Inside a circuit breaker's mechanism, a plate tips downward to release the closing spring. A vertical interlock rod must be able to block it. We need the piece on the rod that does the blocking.

The rod is 5 mm thick and threaded M5 from its lower end, 236 mm above the mounting face, up to 268 mm. The door linkage lifts it by 10 mm. The underside of the plate lies at 273 mm. Lowered, the piece must leave the plate its full 10 mm; raised, it must touch it. Heights add up through several parts, so the fitter has to be able to set this.

The plate's edge stops 5.5 mm short of the rod's axis on one side. On the other side an auxiliary switch stands 11 mm from the axis, from 270 mm upward. A microswitch sits just under the rod's end.

The plate presses down with about 55 N. Yearly need: 1,000, for indoor air with some condensation.

The rod passes clear of the plate, so something on it has to reach sideways: more than 5.5 mm from the axis to catch the plate, less than 11 mm to miss the auxiliary switch. A round collar of 18 mm diameter reaches 9 mm. It gets 3.5 mm under the plate and stays 2 mm off the switch. Being round, it works at any angle, so it can be turned to set its height.

It is tapped M5 right through, and one turn moves it 0.8 mm. Its top face is set at 263 mm, 10 mm under the plate, and a nut below locks it. The 6 mm thickness gives more than six turns of thread, plenty for 55 N, and leaves room for the nut above the microswitch.

Bright bar of 18 mm in free-cutting steel needs only facing, tapping and parting. The edges are chamfered 0.3 mm, and the collar is zinc plated against condensation.

CAD program (FreeCAD, mm):

```python
"""Interlock collar. Its origin is the centre of its lower face, 257 mm above the mounting face when the rod is lowered; z points up."""

import FreeCAD as App
import Part
from FreeCAD import Vector

LOCK_D = 5
LOCK_COLLAR_D = 18

outer = LOCK_COLLAR_D
bore = LOCK_D
length = 6
edge = 0.3

sleeve = Part.makeCylinder(outer / 2, length)
sleeve = sleeve.cut(Part.makeCylinder(bore / 2, length))

# The outer rims and a lead-in at each mouth of the bore
rims = [e for e in sleeve.Edges if isinstance(e.Curve, Part.Circle)]
sleeve = sleeve.makeChamfer(edge, rims)

result = sleeve
Part.show(result)
```
